A six-rotor aircraft lands on six feet, one under each motor. Each is screwed under a flat plate with four M3 button-head screws on a 20 × 20 mm square, the heads below and the nuts above. The lowest thing on the aircraft, an antenna, hangs 13 mm under that plate's lower face, and the overall height limit allows a foot of up to 47 mm. Without its load the aircraft weighs about 70 N, and in a crooked landing one foot may meet the ground first with all of it. The ground is grass, gravel or concrete, down to -10 °C. 2,400 feet a year are wanted.

The foot should give on landing and survive gravel, so it is moulded in TPU. At 2,400 a year the mould is shared out quickly.

It is 45 mm high, which leaves 32 mm between the antenna and flat ground and stays within the 47 mm allowed. A foot of 23 mm would leave 10 mm. That is too little for gravel and grass: a loose stone 30 mm high would reach 20 mm too far and strike the antenna. Under the 45 mm foot it passes with 2 mm to spare on firm ground; in soft turf the feet sink, which takes some of the 32 mm. A cone widens from 11 mm at the ground to 21.6 mm under a flange 28 mm square and 3 mm thick. The button heads, 5.7 mm across, sit beside the cone with 0.5 mm to spare, and because the cone narrows downward a key reaches them.

The cone is hollow and open at the top, with a wall of 2.3 mm above the tip and 2.6 mm under the flange, so it cools evenly and comes off the core without slides. The tip is 4 mm thick where it wears. Just above it the ring of wall has about 70 mm², so 70 N on one foot gives 1.0 MPa.

The lower edge is rounded by 1.5 mm so that it slides over a stone instead of catching.

CAD program (CadQuery, mm):

```python
"""Foot."""

import cadquery as cq

FOOT_H = 45  # keeps the antenna 32 above flat ground
M3_CLEAR = 3.4
FOOT_BOLTS, FOOT_FLANGE, FOOT_TIP_R, FOOT_ROOT_R, FOOT_WALL = 20, 28, 5.5, 10.8, 3


def turned(profile):
    """A solid of revolution about z through (radius, z)."""
    return cq.Workplane("XZ").polyline(profile).close().revolve(360, (0, 0, 0), (0, 1, 0))


def foot_hollow():
    """The room inside the foot's cone, open at the top"""
    return turned([(0, FOOT_WALL + 1), (FOOT_TIP_R - 1.8, FOOT_WALL + 1), (FOOT_ROOT_R - 2.2, FOOT_H), (0, FOOT_H)])


hollow = foot_hollow()
cone = (
    turned([(0, 0), (FOOT_TIP_R, 0), (FOOT_ROOT_R, FOOT_H - FOOT_WALL), (0, FOOT_H - FOOT_WALL)])
    .faces("<Z")
    .edges()
    .fillet(1.5)
)
flange = (
    cq.Workplane("XY", origin=(0, 0, FOOT_H))
    .workplane(invert=True)
    .placeSketch(cq.Sketch().rect(FOOT_FLANGE, FOOT_FLANGE).vertices().fillet(4))
    .extrude(FOOT_WALL, taper=2)
)
foot = (
    cone.union(flange)
    .cut(hollow)
    .faces(">Z")
    .workplane(origin=(0, 0, FOOT_H))
    .rect(FOOT_BOLTS, FOOT_BOLTS, forConstruction=True)
    .vertices()
    .hole(M3_CLEAR)
)

result = foot
```
